The bottom of a small four-rotor aircraft's body carries an upper shell that meets it at z = 24 mm (ground at 0, nose toward −y), four folding arms, a board and a battery. Each arm, 7.2 mm thick from z = 20.4, has a 6.8 mm bore on a vertical axis at (±48.4, ±56.1) and swings 110° in front or 135° behind; a sprung ridge under it, with 45° flanks at 7.2 mm radius, must find a catch at both ends, against 9.4 mN m of rotor torque, while the rotor lifts with 0.9 N at 41.5 mm from the axis. The board's screws are at (±16, −58.8) and (±16, −11.4) with its underside at z = 22.8, the battery is 34.2 mm wide and slides in from the tail on z = 18.5 until y = −6.7, and 100,000 shells are needed a year. Two latches on the battery, with barbs 1.1 mm proud, must catch at y = 55.1.

Under the belly, at z = 16.3, hangs a chin on four 1.7 × 6 mm screws at (±8.3, −61.5) and (±8.3, −17), and a lead runs up from it to the board. It bears a camera 9.6 mm wide, which tilts by 60° on 3 mm trunnions about a lateral axis at y = −67.5, z = 15.4, and needs a stop when level. Besides those at the hinges, 1.7 × 6 mm screws go up into the upper shell at (±25.4, 43.9) and (±15, −67.5); the latter pair also clamps a visor that stands on the nose at z = 24. A foam pad, 8 mm square and 5 mm thick, lies at (−5, −34) under the board's barometer.

The shell has to be bearing, catch and slideway at once, so I mould it in ABS, where these features cost no extra pieces. Walls are 2 mm and the sides have 4° of draft.

Hollow stubs reach out to the four hinge axes. On each stands a post of about 6.6 mm, which leaves the arm 0.2 mm of play. The arm's lift puts only 0.9 × 41.5 = 37 N mm on it. A screw from below and a socket in the post's top tie it to the upper shell, so that it is held at both ends.

Round each post runs a flat track with two notches, 110° or 135° apart, for the sprung ridge.

Two runners carry the battery at z = 18.5. Guides close to 0.12 mm a side near the end of its travel, to centre it on its plug, and two stops end the travel. Four bosses hold the board at z = 22.8.

The model, in CadQuery:

```python
"""Lower shell."""

import math
import cadquery as cq

WALL = 2  # shells
THIN = 1.4  # arms and seats of screws
DRAFT, BAR_DRAFT, SIDE_DRAFT = 1, 3, 4
INSIDE_ROUND = 0.5
ROTOR_X, ROTOR_Y = 83, 79
ARM_ANGLE = 33.5  # of an open arm to the lateral axis
ARM_LENGTH = 41.5  # hinge to rotor
FRONT_FOLD, REAR_FOLD = 110, 135
FRONT_STUB_ANGLE, REAR_STUB_ANGLE = 37, 28
CAMERA_Y, CAMERA_Z = -67.5, 15.4
SEAM = 24
BELLY = 16.3
FLOOR = BELLY + WALL
HALF_WIDTH = 23.6
NOSE_X, NOSE_Y, CHEEK_Y = 15.8, -80.7, -61.5  # the nose's corner, and where its facet meets the side
HIP_Y, TAIL_X, TAIL_Y = 47, 19.5, 58
EDGE_ROUND = 1
JAW_Z, JAW_END_Y = 22.8, -66  # the nose's underside slopes from here down to the belly
BILGE_X, BILGE_Z, BILGE_SPAN = 17.6, 20.8, (-38, 42)
RIB = 1.3
STUB_HALF = 9.3
STUB_LENGTH = 38
FORK_LOW, FORK_HIGH = 20.2, 27.7
STOP_BACK, STOP_SIDE = 5, 5.6  # the open stop, behind and beside the hinge's axis
POST_D = 6.6
POST_SEAT = 23.6
THRUST_RING = (4.9, 6, 0.05)  # round each post, in both lugs: its radii, and how far it stands out
DETENT_R, DETENT_ANGLE, DETENT_LONG, DETENT_RAMP = 7.2, 15, 1.6, 45  # the ridge
DETENT_LIFT = 0.9
DETENT_PRELOAD = 0.3
TAIL_SCREW_BACK = 26  # along the rear stub
NOSE_SCREW = (15, -67.5)
NOSE_SEAT = 23
BIG = (1.7, 6)
BIG_PILOT, BIG_CLEAR, BIG_SINK, BIG_BOSS = 1.35, 2.0, 3.8, 4.0
SMALL_PILOT = 1.1
SMALL_BOSS = 3.4
SINK_BOSS = 6.2
SHELL_SEAT = 21.8
BAR_HALF = 7
ARM_RIB = 1.1
CHIN_SCREWS = [(s * 8.3, y) for s in (-1, 1) for y in (-61.5, -17)]  # clear of the solder tails under the board
CHIN_SEAT = 14.4
HOUSING = 9.6
TRUNNION_D, TRUNNION_END = 3, 7.6
RING_X = 6.75
RING_SEAT = 4.6
PACK_HALF = 17.1
PACK_FRONT = -6.7
PACK_LOW = 18.5
LATCH_Y = 55.1
LATCH_BARB = 1.1
RAIL_X, RAIL_THICK, RAIL_TOP, RAIL_END = 17.35, 1.15, 29, 50  # the bay's side walls
RUNNER_X, GUIDE_PLAY, GUIDE_Y = 10, 0.12, (4, 12)  # the guides close in on the pack between these
TABS, TAB_X = (-20, 2, 24), (20.45, 21.45)  # they locate the upper shell, and clip the rear arms' leads to the bay's walls
BOARD_Z = 22.8
BOARD_SCREWS = [(s * 16, y) for s in (-1, 1) for y in (-58.8, -11.4)]
BAROMETER = (-5, -34)
FOAM = (8, 5)  # side and thickness of the pad under the barometer; the board squeezes it by 0.5


def tan(angle):
    return math.tan(math.radians(angle))


def polar(r, angle, about=(0, 0)):
    return (about[0] + r * math.cos(math.radians(angle)), about[1] + r * math.sin(math.radians(angle)))


def both_sides(half):
    """A closed outline from its +x half, listed from front to back."""
    return [*half, *[(-x, y) for x, y in reversed(half)]]


def box(x0, x1, y0, y1):
    x0, x1, y0, y1 = *sorted((x0, x1)), *sorted((y0, y1))
    return [(x0, y0), (x1, y0), (x1, y1), (x0, y1)]


def shifted(points, by):
    """The outline with each side moved inward."""
    sides = list(zip(points, [*points[1:], points[0]]))
    way = math.copysign(1, sum(a[0] * b[1] - b[0] * a[1] for a, b in sides))
    lines = []
    for a, b in sides:
        nx, ny = way * (a[1] - b[1]) / math.dist(a, b), way * (b[0] - a[0]) / math.dist(a, b)
        lines.append((nx, ny, nx * a[0] + ny * a[1] + by))
    return [((c * q - b * r) / (a * q - b * p), (a * r - c * p) / (a * q - b * p)) for (a, b, c), (p, q, r) in zip([lines[-1], *lines], lines)]


def between(start, z0, end, z1):
    """A solid with flat sides from one outline at z0 to another at z1."""
    return (
        cq.Workplane("XY", origin=(0, 0, z0))
        .polyline(start).close()
        .workplane(offset=z1 - z0)
        .polyline(end).close()
        .loft(ruled=True)
    )


def pad(points, z0, z1, angle=DRAFT):
    """Raises an outline from z0 to z1, narrowing by the draft."""
    if angle:
        return between(points, z0, shifted(points, abs(z1 - z0) * tan(angle)), z1)
    return cq.Workplane("XY", origin=(0, 0, z0)).polyline(points).close().extrude(z1 - z0)


def boss(places, z0, z1, d, angle=DRAFT):
    """Round bosses, or holes, d across at z0 and narrowing toward z1."""
    high, way = abs(z1 - z0), cq.Vector(0, 0, math.copysign(1, z1 - z0))
    if angle:
        pin = cq.Solid.makeCone(d / 2, d / 2 - high * tan(angle), high, cq.Vector(0, 0, 0), way)
    else:
        pin = cq.Solid.makeCylinder(d / 2, high, cq.Vector(0, 0, 0), way)
    return cq.Workplane("XY", origin=(0, 0, z0)).pushPoints(places).eachpoint(lambda loc: pin.moved(loc), True).combine()


def hoop(places, z0, z1, r0, r1):
    """Ring ribs from the radius r0 to r1, with their root at z0."""
    return boss(places, z0, z1, 2 * r1).cut(boss(places, z0, z1, 2 * r0, -DRAFT))


def rib(a, b, z0, z1, wide=ARM_RIB):
    """A rib from a to b, with its root at z0."""
    heading = math.degrees(math.atan2(b[1] - a[1], b[0] - a[0]))
    return pad([polar(wide / 2, heading + turn, end) for end, turn in ((a, 90), (a, -90), (b, -90), (b, 90))], z0, z1, 0.6)


def across(profile, x0, x1):
    """Extrudes a side view (y, z) from x0 to x1."""
    return cq.Workplane("YZ", origin=(x0, 0, 0)).polyline(profile).close().extrude(x1 - x0)


def along(profile, y0, y1):
    """Extrudes a front view (x, z) from y0 to y1."""
    return cq.Workplane("XZ", origin=(0, y0, 0)).polyline(profile).close().extrude(y0 - y1)


class Corner:
    """One of the four arms: left is 1 or -1, front is True or False. Hand 1 folds anticlockwise, and its rotor turns clockwise."""

    def __init__(self, left, front):
        back = -1 if front else 1
        heading = lambda angle: back * angle if left > 0 else 180 - back * angle
        self.front, self.hand = front, -left * back
        self.angle, self.stub_angle = heading(ARM_ANGLE), heading(FRONT_STUB_ANGLE if front else REAR_STUB_ANGLE)
        self.fold = FRONT_FOLD if front else REAR_FOLD
        self.rotor = (left * ROTOR_X, back * ROTOR_Y)
        self.hinge = polar(-ARM_LENGTH, self.angle, self.rotor)

    def at(self, u, v, angle=None):
        """A point u along the open arm from its hinge, and v to the side that it folds to."""
        angle = self.angle if angle is None else angle
        return polar(v * self.hand, angle + 90, polar(u, angle, self.hinge))

    def on_stub(self, u, v):
        return self.at(u, v, self.stub_angle)


CORNERS = [Corner(1, True), Corner(-1, False), Corner(-1, True), Corner(1, False)]
HINGES = [c.hinge for c in CORNERS]
TAIL_SCREWS = [c.on_stub(-TAIL_SCREW_BACK, 0) for c in CORNERS if not c.front]
NOSE_SCREWS = [(s * NOSE_SCREW[0], NOSE_SCREW[1]) for s in (-1, 1)]
VISOR_GATE = (6, NOSE_Y + WALL / 2 + 0.1, SEAM)  # the visor is filled here, on its lower edge
SEAM_PLAN = both_sides([(NOSE_X, NOSE_Y), (HALF_WIDTH, CHEEK_Y), (HALF_WIDTH, HIP_Y), (TAIL_X, TAIL_Y)])


def stub(corner, z0, z1, inset):
    """A fork's stub, round at the hinge, drafted away from the seam."""
    start, end = [STUB_HALF - inset - (z - SEAM) * math.copysign(tan(SIDE_DRAFT), z1 - z0) for z in (z0, z1)]
    return (
        cq.Workplane("XY", origin=(*corner.on_stub(-STUB_LENGTH / 2, 0), z0))
        .slot2D(STUB_LENGTH + 2 * start, 2 * start, corner.stub_angle)
        .workplane(offset=z1 - z0)
        .slot2D(STUB_LENGTH + 2 * end, 2 * end, corner.stub_angle)
        .loft(ruled=True)
    )


def jaw_plane():
    """The nose's underside."""
    return cq.Plane(origin=(0, JAW_END_Y, BELLY), xDir=(1, 0, 0), normal=(0, JAW_Z - BELLY, JAW_END_Y - NOSE_Y))


def lower_hull(wall=0):
    """The lower half's outside; with wall, the room inside it."""
    high = SEAM + bool(wall)
    hull = pad(shifted(SEAM_PLAN, wall - (high - SEAM) * tan(SIDE_DRAFT)), high, BELLY + wall, SIDE_DRAFT)
    hull = hull.cut(cq.Workplane(jaw_plane()).workplane(offset=wall).rect(80, 80).extrude(-20))
    rise = (BILGE_Z - BELLY) / (HALF_WIDTH - BILGE_X)
    foot = BELLY + wall * math.hypot(1, rise)
    for s in (-1, 1):
        hull = hull.cut(along([(s * (BILGE_X - 4), foot - 4 * rise), (s * 27, foot + (27 - BILGE_X) * rise), (s * 27, 10)], *BILGE_SPAN))
    for c in CORNERS:
        lug = stub(c, high, BELLY + wall, wall)
        hull = hull.union(lug.edges("<Z").fillet(INSIDE_ROUND if wall else EDGE_ROUND * 1.5))
    return hull


def fork_gap(corner):
    """What the arm sweeps between the lugs: from the open stop round to the folded stop."""
    side = BAR_HALF + 0.05
    folded = lambda u: corner.at(*polar(u, corner.fold, polar(side, corner.fold + 90)))
    return [corner.at(-STOP_BACK - 0.05, -13), corner.at(-STOP_BACK - 0.05, 0), folded(0 if corner.front else 4), folded(17 if corner.front else 22), corner.at(13, 15), corner.at(13, -13)]


def stop_rib(corner):
    return [corner.at(u, v) for u, v in box(-STOP_BACK + 0.3, -STOP_BACK - 1.6, -STOP_SIDE, -STUB_HALF - 1)]


def detent_ridge(lift, z, grow=0):
    """The detent's ridge at a height, about the hinge, with the tongue lifted so far."""
    half = 0.35 + (z - lift - FORK_LOW + DETENT_LIFT) / tan(DETENT_RAMP)
    return [polar(v, DETENT_ANGLE + 90, polar(DETENT_R + u, DETENT_ANGLE)) for u, v in box(-DETENT_LONG / 2 - grow, DETENT_LONG / 2 + grow, -half, half)]


def sector(r0, r1, a0, a1, z0, z1, about=(0, 0)):
    outer, inner = [[polar(r, a, about) for a in (a0, (a0 + a1) / 2, a1)] for r in (r1, r0)]
    return (
        cq.Workplane("XY", origin=(0, 0, z0))
        .moveTo(*outer[0])
        .threePointArc(outer[1], outer[2])
        .lineTo(*inner[2])
        .threePointArc(inner[1], inner[0])
        .close()
        .extrude(z1 - z0)
    )


room = lower_hull(WALL)
for c in CORNERS:
    room = room.cut(pad(stop_rib(c), SEAM + 1, BELLY, -DRAFT))
room = room.cut(boss(TAIL_SCREWS + NOSE_SCREWS, SEAM + 1, BELLY, SINK_BOSS, -DRAFT))
room = room.cut(pad(box(-6.4, 6.4, -79, -69.5), JAW_Z - 1, BELLY, -DRAFT))  # the hood over the camera
for s in (-1, 1):
    for y in TABS:
        room = room.cut(pad(box(s * (TAB_X[0] - 0.02), s * 23, y - 2.5, y + 2.5), SEAM + 1, BELLY, -DRAFT))

shell = lower_hull().cut(room)
for c in CORNERS:
    shell = shell.cut(pad(fork_gap(c), SEAM, FORK_LOW, BAR_DRAFT))

# the battery's bay: walls that part it from the arms' leads, runners, guides that centre it on its plug, stops, and the jambs that its latches catch
shell = shell.cut(pad(box(-RAIL_X - 0.05, RAIL_X + 0.05, TAIL_Y - 5, TAIL_Y + 2), FLOOR, SEAM + 1, -0.6))
shell = shell.cut(across([(TAIL_Y - 2, FLOOR), (TAIL_Y + 1, FLOOR), (TAIL_Y + 1, FLOOR - 1.1)], -RAIL_X, RAIL_X))
for s in (-1, 1):
    for y in TABS:
        shell = shell.union(pad(box(s * TAB_X[0], s * TAB_X[1], y - 2.4, y + 2.4), SEAM, SEAM + 1.5, 3))
    shell = shell.union(pad(box(s * RAIL_X, s * (RAIL_X + RAIL_THICK), PACK_FRONT, RAIL_END), FLOOR - 0.5, RAIL_TOP, 0.55))
    runner = [(PACK_FRONT, FLOOR - 0.2), (PACK_FRONT, PACK_LOW), (TAIL_Y - 5, PACK_LOW), (TAIL_Y - 1.5, FLOOR - 0.2)]
    shell = shell.union(across(runner, s * RUNNER_X - RIB / 2, s * RUNNER_X + RIB / 2))
    guide, wall = s * (PACK_HALF + GUIDE_PLAY), s * (RAIL_X + 0.3)
    shell = shell.union(pad([(guide, PACK_FRONT + 1), (guide, GUIDE_Y[0]), (s * (RAIL_X + 0.1), GUIDE_Y[1]), (wall, GUIDE_Y[1]), (wall, PACK_FRONT + 1)], FLOOR - 0.5, FLOOR + 2.5, 0))
    shell = shell.union(pad(box(s * (RUNNER_X - 1), s * (RAIL_X + RAIL_THICK), PACK_FRONT - 1.3, PACK_FRONT), FLOOR - 0.5, BOARD_Z - 0.3, 0.5))
    barb = PACK_HALF + LATCH_BARB + 0.3
    shell = shell.union(pad(box(s * (RAIL_X + 0.06), s * (barb + 0.4), LATCH_Y + 0.2, TAIL_Y - 1), FLOOR - 0.5, SEAM, 0.6))
    shell = shell.cut(pad(box(s * RAIL_X, s * barb, RAIL_END + 1, LATCH_Y + 0.2), FLOOR, SEAM + 1, -0.6))
shell = shell.cut(pad(box(VISOR_GATE[0] - 1.2, VISOR_GATE[0] + 1.2, VISOR_GATE[1] - 0.6, NOSE_Y + 5), SEAM, SEAM - 0.5, 5))  # clears the visor's gate

# hinge posts, each with the screw's seat and a socket for the upper shell's boss
shell = (
    shell.union(boss(HINGES, FLOOR - 0.5, FORK_HIGH - 0.1, POST_D + 0.1, 0.65))
    .cut(boss(HINGES, BELLY, POST_SEAT, BIG_SINK + 0.2))
    .cut(boss(HINGES, FORK_HIGH, POST_SEAT + THIN, BIG_BOSS + 0.25))
    .cut(boss(TAIL_SCREWS, SEAM, SHELL_SEAT + THIN, BIG_BOSS + 0.25))
    .cut(boss(TAIL_SCREWS, BELLY, SHELL_SEAT, BIG_SINK + 0.2))
    .cut(boss(NOSE_SCREWS, BELLY, NOSE_SEAT, BIG_SINK + 0.2))
    .cut(boss(HINGES + TAIL_SCREWS + NOSE_SCREWS, BELLY, FORK_HIGH, BIG_CLEAR, 0))
)

# in each lower lug, a thrust ring, and a track for the arm's detent with a notch at each end of the fold
shell = shell.union(hoop(HINGES, FLOOR - 0.2, FORK_LOW + THRUST_RING[2], *THRUST_RING[:2]))
for c in CORNERS:
    ends = sorted(c.angle + c.hand * (DETENT_ANGLE + a) for a in (-22, c.fold + 22))
    shell = shell.union(sector(THRUST_RING[1] - 0.3, DETENT_R + DETENT_LONG / 2 + 0.8, *ends, FLOOR - 0.2, FORK_LOW, c.hinge))
    for turn in (0, c.fold):
        notch = lambda z: [c.at(u, v, c.angle + c.hand * turn) for u, v in detent_ridge(DETENT_PRELOAD, z, 0.2)]
        top, bottom = FORK_LOW + 0.1, FORK_LOW - DETENT_LIFT
        shell = shell.cut(between(notch(top), top, notch(bottom), bottom))

# four ribs, between which the barometer's foam lies dry and open to the air
for a in range(0, 360, 90):
    shell = shell.union(rib(polar(FOAM[0] / 2, a, BAROMETER), polar(FOAM[0] / 2 + 1.6, a, BAROMETER), FLOOR - 0.2, FLOOR + 2.5))

# bosses for the flight board and the chin
shell = (
    shell.union(boss(BOARD_SCREWS, FLOOR - 0.5, BOARD_Z, SMALL_BOSS + 0.2))
    .cut(boss(BOARD_SCREWS, BOARD_Z, FLOOR - 0.2, SMALL_PILOT, 0))
    .union(boss(CHIN_SCREWS, FLOOR - 0.5, CHIN_SEAT + BIG[1] + 0.4, BIG_BOSS))
    .cut(boss(CHIN_SCREWS, BELLY, BOARD_Z, BIG_PILOT, 0))
)

# the camera's pocket, whose roof is its level stop, and the pads that close its bearings
x = HOUSING / 2 + 0.25
shell = shell.cut(pad(box(-x, x, -75.6, -69), BELLY - 1, CAMERA_Z + HOUSING / 2, 0.5))
shell = shell.cut(pad(box(-x, x, -70.5, -61.5), BELLY - 1, JAW_Z, 0.5))
for s in (-1, 1):
    shell = shell.union(pad(box(s * (x + 0.05), s * (RING_X - 0.75), CAMERA_Y - 1.45, CAMERA_Y + 1.45), BELLY + 1.5, BELLY, 0))
shell = shell.cut(cq.Workplane("YZ", origin=(0, CAMERA_Y, CAMERA_Z)).circle(TRUNNION_D / 2 + 0.1).extrude(TRUNNION_END, both=True))
for s in (-1, 1):
    shell = shell.cut(cq.Workplane("YZ", origin=(s * (RING_X + 0.25), CAMERA_Y, CAMERA_Z)).circle(RING_SEAT / 2).extrude(1.8 / 2, both=True))
shell = shell.cut(pad(box(-5, 5, -58.5, -53), BELLY - 1, FLOOR + 0.1, 0))  # for the video lead and its plug

result = shell
```
